- The upper side wall of a drone's hull. It closes the gap between belly cover and top plate, and gives the canopy's foam gasket a land.
- Datum: the craft's centre, z = 0 at the arm tubes' axes.
- Top plate: 2 mm thick, underside at z = 14. Its edge lies at x = ±136 and y = ±128, with tongues running on at the nose (toward -y), 48 mm wide, and at the tail, 116 mm wide. It has 2.5 mm holes at (±105.5, ±61).
- Belly cover: its edge meets this part at z = 0, with corners at (±49.5, ±140), (±96.5, ±112.8) and (±134, ±80), and runs on toward (±146, ±27). At both sides it is open for the legs within y = ±36.
- Six 25 mm tubes pass out at 60° steps, the first along x. They flex, and must not load the wall.
- Gasket: 6.5 mm wide, pressed from 3 to 2 mm by the canopy's rim at z = 18.
- Arm fairings begin 146.3 mm from the centre.
- Sun, knocks; 300 a year.

The ring carries only itself and the gasket's squeeze, so 2 mm of moulded ASA is enough, and it stands the sun.

It rises 16 mm from the belly's edge and leans inward, which also lets it leave the mould. At the top it turns in as a flange, flush with the plate. The flange is 8.5 mm wide, enough for the gasket, and stops 0.5 mm short of the plate. It is cut away where the plate's tongues pass over the wall.

Four bosses under the plate's holes take tapping screws from above, in 1.7 mm pilots. Webs 1.6 mm thick tie them to the wall. The ring therefore hangs from the plate and puts nothing on the belly.

Six half-round notches in the lower edge have a radius of 13.1 mm, 0.6 clear of the tubes. Parting at that edge lets the core form them without slides.

The model, in FreeCAD:

```python
"""Shoulder ring. Here the arm tubes' axes lie at z = 160, not at 0."""

import math
import FreeCAD as App
import Part
from FreeCAD import Vector

ARM_Z = 160
ARMS = (240, 180, 120, 60, 0, 300)  # rotors 1 to 6, clockwise from the nose; the odd ones turn anticlockwise
TUBE_D = 25
TUBE_FROM = 85
DRAFT = 0.75
PIN_DRAFT = -0.55
PILOT = 1.7
PILOT_BOSS = 4.4
HULL_WALL, HULL_FLAT, TUBE_PLAY, PLATE_PLAY = 2, 146, 0.6, 0.5
DECK_Z = 176
HULL_TOP = ((0, -137), (53, -137), (92, -114), (118, -70), (145, -22))
HULL_BELT = ((0, -140), (49.5, -140), (96.5, -112.8), (134, -80), (HULL_FLAT, -27))
SHOULDER_SCREW, SHOULDER_BOSS_H, SHOULDER_WEB = (105.5, 61), 9, 1.6
PLATE_T, PLATE_INSET = 2, 9
TONGUES = ((24, -154), (24, -100), (58, 100), (58, 163), (18, 177))  # the upper plate's, at nose and tail
CLAMP_L = 50
CLAMP_H = 14
CLAMP_X = TUBE_FROM + CLAMP_L / 2
UPPER_Z = ARM_Z + CLAMP_H
SOCKET_MOUTH = 276


def four(x, y):
    return [(x, y), (-x, y), (-x, -y), (x, -y)]


def both_sides(half):
    """An outline from the corners of its right half."""
    return [*half, *((-x, y) for x, y in half[::-1])]


def level(outline, z):
    return [(x, y, z) for x, y in outline]


def polygon(points):
    corners = [Vector(*p) for p in points]
    return Part.Face(Part.makePolygon(corners + corners[:1]))


def band(lower, upper):
    """The facets between two rows of corners."""
    return [(a, b, d, c) for a, b, c, d in zip(lower, lower[1:], upper, upper[1:])]


def faceted(facets, across, wall=0.0, rim=None):
    """The solid inside flat or ruled facets, which are given for one half and mirrored in coordinate `across`.
    With a wall it is the room inside them, open where a facet lies at the height `rim`."""
    flip = lambda p: tuple(-v if i == across else v for i, v in enumerate(p))
    facets = [list(dict.fromkeys(f)) for f in [*facets, *([flip(p) for p in f] for f in facets)]]
    corners = {p: [] for f in facets for p in f}
    middle = sum((Vector(*p) for p in corners), Vector()) / len(corners)
    for f in facets:
        is_open = rim is not None and all(p[2] == rim for p in f)
        exact = is_open or any(len({p[i] for p in f}) == 1 for i in range(3))
        for a, p, b in zip(f[-1:] + f, f, f[1:] + f[:1]):
            corner = Vector(*p)
            normal = (Vector(*a) - corner).cross(Vector(*b) - corner)
            if normal.Length > 1e-6:
                normal.normalize()
                outward = normal * math.copysign(1, normal.dot(corner - middle))
                corners[p].append((outward, 0 if is_open else wall, exact))
    moved = {}
    for p, sides in corners.items():
        shift = Vector()
        for _ in range(40 if wall else 0):
            shift = shift + sum((n * (depth - shift.dot(n)) for n, depth, _ in sides), Vector()) / len(sides)
            for n, depth, exact in sides:
                if exact:
                    shift = shift + n * (depth - shift.dot(n))
        moved[p] = Vector(*p) - shift
    faces = []
    for f in facets:
        c = [moved[p] for p in f]
        twisted = len(c) == 4 and abs((c[1] - c[0]).cross(c[2] - c[0]).normalize().dot(c[3] - c[0])) > 1e-7
        if twisted:
            faces.append(Part.makeRuledSurface(Part.makeLine(c[0], c[1]), Part.makeLine(c[3], c[2])))
        else:
            faces.append(polygon(c))
    return Part.makeSolid(Part.makeShell(faces)).removeSplitter()


def pins(points, d, z0, z1, draft):
    """Upright cones of diameter d at z0, which grow toward z1."""
    h = abs(z1 - z0)
    grown, way = d + 2 * h * math.tan(math.radians(draft)), Vector(0, 0, math.copysign(1, z1 - z0))
    return [Part.makeCone(d / 2, grown / 2, h, Vector(x, y, z0), way) for x, y in points]


def hull_row(quarter):
    """Half of the hull's outline, from the nose to the tail."""
    return [*quarter, *((x, -y) for x, y in quarter[::-1])]


def deck_plate(inset, tongues):
    """The top of the hull, drawn in by inset, with the tongues at nose and tail, grown by that much."""
    outline = polygon(level(both_sides(hull_row(HULL_TOP)[1:-1]), UPPER_Z)).makeOffset2D(-inset)
    ends = polygon(level(both_sides(TONGUES), UPPER_Z)).makeOffset2D(tongues)
    up = Vector(0, 0, PLATE_T)
    return outline.extrude(up).fuse(ends.extrude(up)).removeSplitter()


def hull_tube_ways():
    way = Part.makeCylinder(TUBE_D / 2 + TUBE_PLAY, SOCKET_MOUTH - CLAMP_X, Vector(SOCKET_MOUTH, 0, ARM_Z), Vector(-1, 0, 0))
    return [way.rotated(Vector(0, 0, 0), Vector(0, 0, 1), a) for a in ARMS]


def shoulder_body(wall=0.0):
    belt, top = level(hull_row(HULL_BELT), ARM_Z), level(hull_row(HULL_TOP), DECK_Z)
    return faceted([belt, *band(belt, top), top], 0, wall, ARM_Z)


def shoulder_web(x, y):
    """From the screw at x, y outward through the wall, thinner toward the bottom."""
    side = Vector(-y, x, 0).normalize()
    upper = side * (SHOULDER_WEB / 2)
    lower = side * (SHOULDER_WEB / 2 - SHOULDER_BOSS_H * math.tan(math.radians(DRAFT)))
    top, bottom = Vector(x, y, UPPER_Z), Vector(x, y, UPPER_Z - SHOULDER_BOSS_H)
    profile = polygon([top - upper, top + upper, bottom + lower, bottom - lower])
    return profile.extrude(Vector(0.3 * x, 0.3 * y, 0))


screws = four(*SHOULDER_SCREW)
web_room = shoulder_body(HULL_WALL / 2)
webs = [shoulder_web(x, y).common(web_room) for x, y in screws]
bosses = pins(screws, PILOT_BOSS + 0.4, UPPER_Z - SHOULDER_BOSS_H, UPPER_Z, DRAFT)

ring = shoulder_body().cut(shoulder_body(HULL_WALL))
ring = ring.multiFuse(webs + bosses).removeSplitter()
ring = ring.cut(deck_plate(PLATE_INSET - PLATE_PLAY, PLATE_PLAY))
for tool in hull_tube_ways() + pins(screws, PILOT, UPPER_Z, ARM_Z, -PIN_DRAFT):
    ring = ring.cut(tool)

result = ring.removeSplitter()
Part.show(result)
```
